We need 800 of these a year, two per machine, to carry the ends of a sliding fence beside a boring table. Measure from the table's top and the base's vertical side face. Two M6 screws hold the part to that face, 35 mm below the table's top and 25 mm either side of the part's centreline. The face ends 44 mm below the table's top.

The fence's underside is level with the table. A 22 mm slip disc, 1 mm thick, lies between fence and part. An M6 screw 37 mm out from the side face clamps them from below, and must travel from 9.5 mm in front of the centreline to 32 mm behind it. A separate steel block, welded under the part, sets the front limit. A glued scale strip, 84 × 12 × 0.8 mm, lies 20 mm out and must not stand proud. Doors push the fence back with 50 N at each end. The same part should serve left and right.

One leg against the base and one under the fence make an angle, so this is 4 mm S235 sheet, laser-cut and folded, then powder coated against workshop wear once the block is welded on. The upper leg lies 1 mm below the table's top to make room for the slip disc.

It reaches 51 mm out, 3 mm past the disc's outer edge. The other leg is 43 mm high and ends level with the base's side face. The part is 86 mm long.

The clamp slot is 6.5 mm wide and 70.5 mm long overall, centred on the part. Only the rear half needs that length. Making both halves equal lets the part turn end for end and serve either side; the block is then welded under whichever half faces forward.

The scale lies in a milled seat 12.4 mm wide and 1 mm deep, so its face is 0.2 mm below the surface and 3 mm of steel remains underneath. The outer corners have a 6 mm radius.

CAD program (CadQuery, mm):

```python
"""Wing."""

import cadquery as cq

CLEAR = {4: 4.5, 5: 5.5, 6: 6.6, 8: 9}  # clearance holes
SHEET = 4
BASE_W = 360
BASE_H = 32
SKIRT_Z = 6  # lower edge of the side skirts
TABLE_T = 18
TABLE_Z = BASE_H + TABLE_T
WING_W = 51
WING_L = 86
WING_R = 6
WING_BOLTS, WING_BOLT_Z = (-25, 25), 15
GLIDE_T = 1
WING_Z = TABLE_Z - GLIDE_T
SLOT_X, SLOT_L, SLOT_W = 217, 64, 6.5
SCALE_X = 200
SCALE_W = 12
SCALE_PLAY = 0.4
SCALE_SEAT = 1


def folded_wing():
    """Origin: on top, in the face that lies against the base."""
    depth = WING_Z - SKIRT_Z
    wing = (
        cq.Workplane("XZ")
        .polyline([
            (0, 0),
            (WING_W, 0),
            (WING_W, -SHEET),
            (SHEET, -SHEET),
            (SHEET, -depth),
            (0, -depth),
        ])
        .close()
        .extrude(WING_L / 2, both=True)
    )
    wing = wing.edges("|Y").edges("<X and >Z").fillet(2 * SHEET)
    wing = (
        wing.edges("|Y")
        .edges(cq.selectors.NearestToPointSelector((SHEET, 0, -SHEET)))
        .fillet(SHEET)
    )
    wing = wing.edges("|Z and >X").fillet(WING_R)
    return (
        wing.copyWorkplane(cq.Workplane("XY"))
        .center(SLOT_X - BASE_W / 2, 0)
        .slot2D(SLOT_L + SLOT_W, SLOT_W, 90)
        .cutBlind(-SHEET)
        .copyWorkplane(cq.Workplane("YZ"))
        .pushPoints([(y, WING_BOLT_Z - WING_Z) for y in WING_BOLTS])
        .circle(CLEAR[6] / 2)
        .cutBlind(SHEET)
    )


# seat of the scale
seat = (
    cq.Workplane("XY")
    .box(SCALE_W + SCALE_PLAY, WING_L, SCALE_SEAT)
    .translate((SCALE_X - BASE_W / 2, 0, -SCALE_SEAT / 2))
)

result = folded_wing().cut(seat)
```
